Design the fixed conductor that leads from one switch contact to one wire screw. It lies flat in a plastic housing and is trapped by the cover. Distances are from the centre line of the moving contact carrier.

- Contact: a bought rivet, 3.5 mm head, 1.5 mm shank in a 1.6 mm hole, centred at 5.6 mm. In two of the six places it faces the other way.
- Carrier: its slot reaches out to 2.4 mm.
- Wire screw: M3 x 6 with a captive 7 x 7 mm clamp plate, centred at 13.5 mm, tightened to 0.7 N m on 1.5 mm² wire. On the side away from the clamp the cover lies on the strip, with a 4.9 mm hole round the screw and free height above it.
- The housing's edge is at 17.5 mm.

It carries 4 A at 250 V in damp outdoor air. The yearly need is 120,000.

A flat strip stamped in a progressive die suits both the shape and the number. Brass conducts, forms and taps well, and nickel plating keeps the wire joint sound in damp air.

The strip is 7 mm wide to match the clamp plate, and runs from 3 mm to 17.3 mm. That keeps it off the carrier's slot and inside the housing's edge. The rivet hole has 1.8 mm of metal to the end, a little over the 1.6 mm thickness. It is a plain hole, so the rivet can be set from either face and one part serves all six places.

At 0.7 N m the screw pulls about 700 / (0.2 x 3) = 1170 N. The strip alone would give it only three threads. A collar drawn up 1.4 mm on the side away from the clamp makes 3 mm of thread, six turns.

The collar can be no thicker than the metal that its hole gives. At 4.6 mm across, round a 2.5 mm tapping hole, it would take 0.785 x (4.6² - 2.5²) x 1.4 = 16 mm³, and the hole gives at most 0.785 x 2.5² x 1.6 = 8 mm³. So the collar is 3.6 mm across, with a 2.75 mm bore for a rolled thread: that takes 6 mm³ of the 9.5 mm³ in the hole, and leaves the rest for the pilot hole.

The part in OpenSCAD (millimetres):

```openscad
// Terminal.

$fn = 96;

STRIP = 1.6;
RIVET_D = 1.6;
CONTACT_Y = 5.6;
SCREW_Y = 13.5;
FINGER_W = 7;
FINGER_Y = 3;
TAB_Y = 17.3;
COLLAR_H = 1.4;
COLLAR_D = 3.6;  // no more than the metal from the hole can fill
BORE_D = 2.75;  // before the M3 thread is rolled
eps = 0.01;

// The flat of the terminal: a finger for the contact that runs on into a tab for the screw.
module conductor() {
    offset(r = 0.6) offset(delta = -0.6)
        translate([-FINGER_W / 2, FINGER_Y])
            square([FINGER_W, TAB_Y - FINGER_Y]);
}

difference() {
    union() {
        linear_extrude(STRIP) conductor();
        // drawn collar, for a rolled M3 thread
        translate([0, SCREW_Y, 0])
            cylinder(d = COLLAR_D, h = STRIP + COLLAR_H);
    }
    translate([0, SCREW_Y, -eps])
        cylinder(d = BORE_D, h = STRIP + COLLAR_H + 2 * eps);
    translate([0, CONTACT_Y, -eps])
        cylinder(d = RIVET_D, h = STRIP + 2 * eps);
}
```
